This part hangs a 16 g camera under a quadcopter's nose, isolated from rotor vibration.

Datum: x forward, y left from the aircraft's centre; z = 0 where the dampers' balls, 5 high and 6 across, rest on this part. Sizes in mm.
- Dampers at (27.5, 0) and (53.8, ±15.8), with necks 2.6 across and 2 long.
- The deck lies from z = 5 to 7. Forward of x = 41 it has a notch, open from y = −12 to 12.
- A 3.5 post stands at (33.4, 0).
- A circuit board's corner reaches x = 22.3.
- Camera: 20 wide, entering from the front; M2x5 side screws on a pivot at x = 49.9, z = −4.4. Its back is 5 behind the pivot. A round lead boss, 5.2 across at the back and 3.2 at its tip, ends 9 behind, 4 below and 4.5 left.
- Tilt 0 to 40 degrees up, stopped at both ends.
- Under an 80 N blow, float at most 1.5 fore and aft and 1 sideways.
- 2,000 a year.

The carrier must be light yet stiff between its dampers, so it is moulded in PA6-GF30. A flat yoke, 2 thick to suit the damper necks, reaches from one damper at the tail to two on wings, each wing with a gusset.

The camera slides between two cheeks, 2.2 thick at the yoke and 2.14 at the pivot, flared at the front to lead it in. In a blow each pivot hole takes 40 N on 2 × 2.14 mm², about 9 MPa. The M2x5 screws keep 2.9 of thread in the camera.

The float limits are built in. A 6.5 hole round the 3.5 post gives 1.5 each way, and the yoke's tail at x = 25.1 rests 2.8 from the circuit board. The cheeks continue upward as ears, 1 thick at the top, that stand in the deck's notch with 0.95 on each side. At the deck's underside they can bend another 0.04 before the camera backs them, which makes 0.99 of the 1 allowed.

A small block below the yoke, left of centre, stops the tilt: the lead boss meets it at level, the camera's back at 40 degrees.

Without draft, the inner faces of the cheeks and ears, 14.8 high together, would drag on the mould. So these faces, the cheeks' outer faces and the sides of the gussets and the block have 0.5 degrees, thinning away from the yoke. At the pivot this widens the camera's slot by 0.08, which the screws draw in.

The model, in CadQuery:

```python
"""Camera carrier. A yoke that floats round the front centre standoff; its top is z = 0."""

import cadquery as cq

M2_CLEAR = 2.2
HEAD_H = 1.1
PLATE_T, STANDOFF_L, STANDOFF_D = 2, 22, 3.5
GUARD_TOP = HEAD_H + PLATE_T
UNDER_DECK = GUARD_TOP + STANDOFF_L
DECK = UNDER_DECK + PLATE_T
CENTRE_POST_X = 33.4
NOTCH_Y = 12
NOSE_X = 61.2
LEAD_IN = 0.4
CAMERA_W = 20
PIVOT = (49.9, 0, 15.7)
CAMERA_LEAD = (-9, 4.5, -4)
DAMPER_AT = [(27.5, 0), (53.8, 15.8), (53.8, -15.8)]
DAMPER_H = 5
DAMPER_NECK = 2.6
CARRIER_T, CHEEK_T, CHEEK_H, CARRIER_FLOAT = 2, 2.2, 5.2, 1.5
CARRIER_THROAT, STOP_X, STOP_Z, STOP_W = 40, 42.2, (-3, -6.3), 3  # the boss of the camera's lead meets the stop at 0, its back at 40 degrees
CARRIER_TOP = UNDER_DECK - DAMPER_H
CARRIER_TAIL = 25.1  # clear of the control board by more than the float
CARRIER_DRAFT, CARRIER_LEAN = 0.5, 0.0087  # the walls thin away from the yoke, so that the mould lets go: in degrees, and as a slope
EAR_X, EAR_FLOAT, EAR_PROUD = (44, 52, 59), 0.95, 0.6  # the cheeks rise into the deck's notch, which stops them sideways


def both_sides(*points):
    """The points, then their mirror images across the centre line: a closed outline if they are one half of it."""
    return [*points, *((x, -y) for x, y in reversed(points) if y)]


def carrier_ears():
    """The parts of the cheeks that stand above the yoke. A blow presses their thin tops between the camera and the deck."""
    side, top, thin = CAMERA_W / 2, DECK + EAR_PROUD - CARRIER_TOP, NOTCH_Y - EAR_FLOAT
    front = (
        cq.Workplane("YZ")
        .polyline([(side, 0), (thin + 0.8, 0), (thin + 0.05, DAMPER_H - CARRIER_FLOAT), (thin, top), (side, top)])
        .close()
        .extrude(NOSE_X)
    )
    ear = (
        cq.Workplane("XZ")
        .polyline([(EAR_X[0] - 1, 0), (EAR_X[2], 0), (EAR_X[2] - 0.5, 3), (EAR_X[1], top), (EAR_X[0], top)])
        .close()
        .extrude(NOTCH_Y, both=True)
        .intersect(front)
    )
    return ear.union(ear.mirror("XZ"))


def carrier_wall(side_view, front_view):
    """A wall under the yoke, from two views of it."""
    front = cq.Workplane("YZ").polyline(front_view).close().extrude(NOSE_X)
    return cq.Workplane("XZ").polyline(side_view).close().extrude(NOSE_X, both=True).intersect(front)


def thinning(start, end):
    """The view along a wall under the yoke, which thins downward by the draft; the other view ends it."""
    thin = 10 * CARRIER_LEAN
    return [(start, -CARRIER_T), (end, -CARRIER_T), (end - thin, -CARRIER_T - 10), (start + thin, -CARRIER_T - 10)]


side, pivot_z, foot = CAMERA_W / 2, PIVOT[2] - CARRIER_TOP, -CARRIER_T - CHEEK_H
ears = carrier_ears()
cheek = carrier_wall([(44, -CARRIER_T), (47.6, foot), (52, foot), (58.2, -5.8), (60.4, -CARRIER_T)], thinning(side, side + CHEEK_T))
root = side + CHEEK_T - 0.2  # the gussets start inside the cheeks
gusset = carrier_wall(thinning(56.2, 58), [(root, -CARRIER_T), (15.6, -CARRIER_T), (root, -5.8)])
stop = carrier_wall(
    [(CARRIER_THROAT - 2, -CARRIER_T), (CARRIER_THROAT - 1, STOP_Z[1]), (STOP_X - 0.03, STOP_Z[1]), (STOP_X, STOP_Z[0]), (CARRIER_THROAT, STOP_Z[0]), (CARRIER_THROAT, -CARRIER_T)],
    thinning(CAMERA_LEAD[1] - STOP_W / 2, CAMERA_LEAD[1] + STOP_W / 2),
)
yoke = both_sides((CARRIER_TAIL, 1.8), (26.5, 3.6), (31, 6), (39, 13.4), (45, 14.4), (50.5, 19.3), (55.4, 19.3), (58.5, 15.7), (60.5, 11.6), (60.5, side), (CARRIER_THROAT, side))

# the camera's slot widens up and down from the top of the yoke
wide = side + 10 * CARRIER_LEAN
slot = (
    cq.Workplane("YZ", origin=(CARRIER_THROAT, 0, 0))
    .polyline([(side, 0), (wide, 10), (-wide, 10), (-side, 0), (-wide, -10), (wide, -10)])
    .close()
    .extrude(NOSE_X - CARRIER_THROAT)
)

# leads the camera in
lead_in = (
    cq.Workplane(cq.Plane((0, 0, 0), (1, 0, 0), (0, 0, -1)))
    .polyline(both_sides((61, side + 2 * LEAD_IN), (59, side)))
    .close()
    .extrude(-foot, taper=-CARRIER_DRAFT)
)

post_hole = cq.Workplane("XY").center(CENTRE_POST_X, 0).circle(STANDOFF_D / 2 + CARRIER_FLOAT).extrude(10, both=True)
damper_holes = cq.Workplane("XY").pushPoints(DAMPER_AT).circle(DAMPER_NECK / 2).extrude(10, both=True)
pivot_hole = cq.Workplane("XZ").center(PIVOT[0], pivot_z).circle(M2_CLEAR / 2).extrude(NOSE_X, both=True)

carrier = (
    cq.Workplane("XY")
    .polyline(yoke)
    .close()
    .extrude(-CARRIER_T)
    .union(cheek)
    .union(gusset)  # one under each wing
    .union(cheek.mirror("XZ"))
    .union(gusset.mirror("XZ"))
    .union(ears)
    .cut(slot)
    .cut(lead_in)
    .union(stop)
    .cut(post_hole)
    .cut(damper_holes)
    .cut(pivot_hole)
)

result = carrier
```
